This panel closes the back of a patrol robot's body and carries what an attendant uses there; 200 are needed a year. Sizes are from the centre line and the floor. It lies on the side panels' returns, with M5 nuts at ±226, 325 and 420 high, and on a frame lip with nuts at ±60, 325 high. It holds two 22 mm panel devices (±55, 415 high), two 80 mm fans (±140, 385; screws 71.5 square), two 28 mm sonars (±170, 268), and a charging block (M4 at ±68, in nuts pressed into the panel; live 15 mm washers at ±32; all 268 high). A pull handle (M6 at ±60, 350) takes 250 N. Swivelling wheels need the space below 245. The deck above overhangs the panel by 35 mm at 488 high, and rain must not blow in under it. The side panels' top edges lean out 18 mm toward the deck. The frame is welded, so its nuts stray a little.

Everything sits on one plane, so I use a single 2 mm sheet of 5052, laser-cut with all its holes and folded once. The flat is 490 mm wide and runs from 247 to 445 high, just above the wheels. Its top edge leans 32 mm back and 41 mm up toward the deck, its ends spread 18 mm each to follow the side panels, and the fold stiffens that edge.

Bare sheet would not keep the rain out. The edge ends at 486 high, 2 mm below the deck, and at each end there is a slit 5 to 9 mm wide beside the side panel's edge. So I seal both. A 10 mm sponge rubber cord, glued down each slanted end as far as the side panel's return, is squeezed into the slit and fills it. For the top I ask the deck's designer for a foam strip 4 mm thick and 10 mm wide, glued under the deck along its rear edge; the panel's edge presses 2 mm into it. Until the deck has that strip, rain can still blow in over the edge.

The handle could bend a thin sheet, so the two screws into the frame lip lie only 25 mm below its feet and take the pull into the frame. Fixing holes are 6.5 mm for M5, to suit the welded nuts. Each fan draws its air through nine slots 5 mm wide, too narrow for a finger. The holes round the live washers are 22 mm, which leaves 3.5 mm of air to the sheet.

The model, in FreeCAD:

```python
"""Rear skin."""

import math

import FreeCAD as App
import Part
from FreeCAD import Vector

SIDES = (-1, 1)  # right, left
FRAME_REAR = -556
SKIN_T, SKIN_R = 2, 3
BOX_Y = 250
BOX_REAR = FRAME_REAR - 2 * SKIN_T
BOX_LOW, BOX_TOP = 247, 445  # the swivelling wheels pass under the lower edge
COVER_HOLE = 6.5  # for M5: takes up the welded frame's tolerance
GRIP_Z, GRIP_SPAN = 350, 120
REAR_SCREW_Z = (325, 420)
FAN_Y, FAN_Z, PANEL_Z, CHARGE_Z = 140, 385, 415, 268
CLEAR = {1.6: 1.8, 3: 3.4, 4: 4.5, 5: 5.5, 6: 6.6, 8: 9, 10: 11}
CLINCH = {3: (4.2, 6.3, 1.5), 4: (5.4, 7.9, 2), 5: (6.4, 8.7, 2), 6: (8.7, 11, 4)}  # hole, body, height

# Places on the skin, as (y, z)
FANS = [(s * FAN_Y, FAN_Z) for s in SIDES]
RELEASE, MAIN_SWITCH = ((s * 55, PANEL_Z) for s in SIDES)
SONARS = [(s * 170, CHARGE_Z) for s in SIDES]
REAR_SCREWS = [(s * 226, z) for s in SIDES for z in REAR_SCREW_Z]
LIP_SCREWS = [(s * GRIP_SPAN / 2, REAR_SCREW_Z[0]) for s in SIDES]  # under the grip's feet
FAN_SCREWS = [(y + dy, z + dz) for y, z in FANS for dy in (-35.75, 35.75) for dz in (-35.75, 35.75)]
grip_screws = [(s * GRIP_SPAN / 2, GRIP_Z) for s in SIDES]
charger_screws = [(y, CHARGE_Z) for y in (-68, 68)]
contact_screws = [(y, CHARGE_Z) for y in (-32, 32)]


def drill(places, d):
    """Cutters for round holes through the skin at these places."""
    return [Part.makeCylinder(d / 2, SKIN_T + 2, Vector(BOX_REAR - 1, y, z), Vector(1, 0, 0)) for y, z in places]


def slot(y, z, length, width):
    """Cutter for an upright round-ended slot through the skin."""
    x, r = BOX_REAR - 1, width / 2
    s = length / 2 - r
    low_right, low_left = Vector(x, y - r, z - s), Vector(x, y + r, z - s)
    top_right, top_left = Vector(x, y - r, z + s), Vector(x, y + r, z + s)
    outline = Part.Wire([
        Part.Arc(low_right, Vector(x, y, z - s - r), low_left).toShape(),
        Part.LineSegment(low_left, top_left).toShape(),
        Part.Arc(top_left, Vector(x, y, z + s + r), top_right).toShape(),
        Part.LineSegment(top_right, low_right).toShape(),
    ])
    return Part.Face(outline).extrude(Vector(SKIN_T + 2, 0, 0))


def grille(place, d):
    """Upright slots that fill a round opening."""
    y, z = place
    return [slot(y + k * d / 9.4, z, 2 * math.sqrt((d / 2) ** 2 - (abs(k) * d / 9.4 + 1) ** 2), 5) for k in range(-4, 5)]


FLARE_OUT, FLARE_BACK, FLARE_UP = 18, 32, 41  # the top edge spreads at each end, leans back and rises to 2 below the deck, where a foam strip seals it


def make_rear_skin():
    half, inner = BOX_Y - 5, BOX_REAR + SKIN_T
    lean = math.atan2(FLARE_BACK, FLARE_UP)
    back = (SKIN_R + SKIN_T) * math.tan(lean / 2)  # from the outer corner to the ends of the bend
    bend_z = BOX_TOP - back

    # Flat sheet with rounded lower corners
    sheet = Part.makeBox(SKIN_T, 2 * half, bend_z - BOX_LOW, Vector(BOX_REAR, -half, BOX_LOW))
    low_corners = [e for e in sheet.Edges if e.BoundBox.ZMax < BOX_LOW + 0.1 and e.BoundBox.XLength > SKIN_T / 2]
    sheet = sheet.makeFillet(3, low_corners)

    # Bend
    root = Part.Face(Part.makePolygon([
        Vector(inner, -half, bend_z),
        Vector(inner, half, bend_z),
        Vector(BOX_REAR, half, bend_z),
        Vector(BOX_REAR, -half, bend_z),
        Vector(inner, -half, bend_z),
    ]))
    bend = root.revolve(Vector(inner - SKIN_R - SKIN_T, 0, bend_z), Vector(0, -1, 0), math.degrees(lean))

    # Flared top edge
    x, z = inner - back * math.sin(lean), BOX_TOP + back * math.cos(lean)
    leaf = Part.Face(Part.makePolygon([
        Vector(x, -half, z),
        Vector(x, half, z),
        Vector(inner - FLARE_BACK, half + FLARE_OUT, BOX_TOP + FLARE_UP),
        Vector(inner - FLARE_BACK, -half - FLARE_OUT, BOX_TOP + FLARE_UP),
        Vector(x, -half, z),
    ]))
    flare = leaf.extrude(Vector(-math.cos(lean), 0, -math.sin(lean)) * SKIN_T)

    skin = sheet.multiFuse([bend, flare]).removeSplitter()

    holes = drill(REAR_SCREWS + LIP_SCREWS, COVER_HOLE)
    holes += drill([RELEASE, MAIN_SWITCH], 22.3)  # 22 mm panel devices
    holes += drill(SONARS, 28)
    holes += drill(FAN_SCREWS, 5.2)
    for fan in FANS:
        holes += grille(fan, 74)
    holes += drill(grip_screws, CLEAR[6])
    holes += drill(charger_screws, CLINCH[4][0])
    holes += drill(contact_screws, 22)
    return skin.cut(holes)


result = make_rear_skin()
Part.show(result)
```
